The rear end of a robot's wrist joint is cut off at 12° to square and closed by a cap. Please design the seal between them. The housing is a cylinder of 77 mm with a round bore of 72 mm, both about the joint's axis, so on the slanted face they appear slightly long. The cap has a lip of 71.5 mm that enters the bore. When it is screwed home on its spacers, a gap of 2 mm remains all round. The seal keeps out workshop dust and splashes; there is no pressure. Three small screws hold the cap, and it is only thin plastic, so it must not be forced. Fitters take it off to reach the plugs, and the seal should stay on it. Three go into each arm, 180 a year.

A thin cap on three screws cannot press hard, so the seal has to be soft. I use closed-cell EPDM foam 3 mm thick: open cells would soak up splashes, and neoprene or PVC foam gives off hydrogen chloride under the laser. The 2 mm gap squeezes it by a third, which closes the seam and leaves the spacers to set the cap's position.

On a face slanted at 12° a circle grows by 1 / cos 12°, or 2.2%, in one direction. The ring is therefore 78.1 x 76.4 mm outside and 73.6 x 72 mm inside. I draw both outlines as two half circles with short straights, which is close enough to the true ellipse for foam. The ring is 2.2 mm wide, stays 0.1 to 0.3 mm inside the housing's outer edge, and is centred by the cap's lip.

The sheet is self-adhesive, so the ring stays on the cap when it comes off. It is cut by laser, which needs no die for 180 a year.

The model, in build123d:

```python
"""Small gasket."""

import math
from types import SimpleNamespace as Sizes
from build123d import *

MILLED_SLIP = 0.15
SEAT_FIT, JOURNAL_FIT, SLIDING_FIT = 0.008, 0.004, 0.02  # ball bearings: interference of tight rings, play of a sliding one
SLANT = 12
GASKET_T = 3
CAP_LIP = 3
LARGE = Sizes(
    barrel=118, wall=5, front=60.5, branch=114, branch_face=68, blend=4, seam=-46, cap=-78.5, cap_top=113, cap_wall=4, cap_edge=4,
    ring=116, floor=61, rim=72, rated=115, peak=150,  # lasting: 1.65 N m of the motor x 101 x 0.7; the reducer bears 140
    cup=104, neck_bore=90, radial=6, radial_l=8, radials=12, seat_drill=2,  # 3 N m on each rim screw clamps the shoulder with 18 kN
    bore=110.6, shelf=12, shelf_t=10, notch=(12, 48.5), case=84, case_face=17, case_floor=-19, case_back=-29, skirt=80,
    size=25, reducer=110, circle=102, bolt=4, bolts=12, bolt_l=40, hat=21, hat_bore=90, race=24, race_top=44, rollers=87, roller=5.6,
    teeth=63.5, spline=45, spline_top=55, spline_d=85, wave_hub=7, out_circle=77, out_bolts=16, out_l=25, plug=52, out_seal=(102, 112, 4),
    hat_ring=(92, 1.5), spline_ring=(66, 1.5),  # O-rings inside the reducer's two bolt circles
    stator=70, stack=24, stack_z=-13, overhang=5, gap=51, rotor_bore=40, stator_rim=2,
    bearing=(30, 42, 7), seal=(30, 40, 4), nose_seal=(26, 34, 4), boss=50, shoulder=36, abutment=33, end=29, flats=27, shaft_bore=23,
    snap=(1.5, 2.3), grooves=(43.2, 29, 28),  # flat wire snap rings SB 42, SW 30 and SW 29
    tube=(21, 17), hub=27, tail_bearing=(20, 27, 4), brake=76, brake_h=16, brake_l=20, stud_circle=64, encoder=44,
    board=92, board_hole=24, board_flat=42, last_standoff=10, lead_hole=7,
    lane=45, trunk=5, phase_lead=1.8, port=40, motor_port=(0, -31.5), tube_port=24, branch_port=(32, -4))
SMALL = Sizes(
    barrel=77, wall=4, front=45, branch=74, branch_face=46, blend=3, seam=-31, cap=-59, cap_top=74, cap_wall=3, cap_edge=4,
    ring=75, floor=45.5, rim=54, rated=14, peak=28,  # lasting: what the reducer bears; the motor gives 0.42 N m x 101 x 0.7 = 30
    cup=66, neck_bore=54, radial=4, radial_l=6, radials=8, seat_drill=1.5,  # 1 N m on each rim screw clamps the shoulder with 6 kN
    bore=70.6, shelf=10, shelf_t=8, notch=(10, 32.5), case=56, case_face=14, case_floor=-10, case_back=-16, skirt=53,
    size=14, reducer=70, circle=64, bolt=3, bolts=8, bolt_l=30, hat=17, hat_bore=56, race=19.5, race_top=33, rollers=53, roller=3.6,
    teeth=35.6, spline=34, spline_top=40, spline_d=50, wave_hub=3.5, out_circle=44, out_bolts=8, out_l=20, plug=38, out_seal=(64, 72, 3),
    hat_ring=(57, 1), spline_ring=(37, 1),  # O-rings inside the reducer's two bolt circles
    stator=50, stack=14, stack_z=-5, overhang=4, gap=35, rotor_bore=26, stator_rim=1.6,
    bearing=(20, 27, 4), seal=(20, 26, 4), nose_seal=(17, 23, 3), boss=32, shoulder=24, abutment=22, end=19, flats=17.5, shaft_bore=14,
    snap=(1.2, 1.75), grooves=(27.8, 19.2, 18.2),  # flat wire snap rings SB 27, SW 20 and SW 19
    tube=(13, 10), hub=18, tail_bearing=(12, 18, 4), brake=52, brake_h=12, brake_l=14, stud_circle=44, encoder=28,
    board=65, board_hole=15, board_flat=27, last_standoff=8, lead_hole=5,
    lane=30, trunk=3.5, phase_lead=1.3, port=27, motor_port=(-2.5, -21), tube_port=17, branch_port=(18, -2))
PILOT = 1.5
FLOAT = 0.3
SNAP_PLAY = 0.1
SNAP_LAND = 1.5
WAVE_H = 1
FIRST_STANDOFF = 6
SECOND_STANDOFF = 8
TAIL_T = 2
BOARD_T = 1.6
for j in (LARGE, SMALL):
    j.neck_l = j.rim - j.floor - FLOAT
    j.radial_z = (j.rim - j.floor) / 2  # from the neck's shoulder
    j.groove = j.snap[0] + SNAP_PLAY
    j.front_bearing = j.case_face + PILOT + SNAP_LAND + j.groove
    j.bearing_end = j.front_bearing + j.bearing[2]
    j.seal_z = j.bearing_end + j.groove + 1
    j.wave_top, j.nose = j.spline + j.wave_hub, j.floor - PILOT - 1
    j.out_seal_z = j.plug + 0.5
    j.bearing_seat, j.sliding_seat, j.journal = j.bearing[1] - SEAT_FIT, j.bearing[1] + SLIDING_FIT, j.bearing[0] + JOURNAL_FIT
    j.spring_seat = j.case_floor - j.bearing[2] - WAVE_H
    j.register = j.barrel - 2 * j.wall + 3
    j.register_floor = j.seam + math.ceil(j.register / 2 * math.tan(math.radians(SLANT))) + CAP_LIP + 1
    j.across_flats = j.flats - MILLED_SLIP
    j.brake_back = j.case_back - j.brake_h
    j.tail = j.brake_back - FIRST_STANDOFF
    j.tail_hub = j.tail - j.tail_bearing[2] - 0.5
    j.tube_end = j.tail_hub - 4
    j.board_z = j.tail - TAIL_T - SECOND_STANDOFF
    j.cap_seat = j.board_z - BOARD_T - j.last_standoff
j = SMALL

stretch = 1 / math.cos(math.radians(SLANT))
with BuildPart() as sheet:
    with BuildSketch():
        for radius, mode in ((j.barrel / 2 - 0.3, Mode.ADD), (j.register / 2, Mode.SUBTRACT)):
            SlotOverall(2 * radius * stretch, 2 * radius, mode=mode)
    extrude(amount=GASKET_T)

result = sheet.part
```
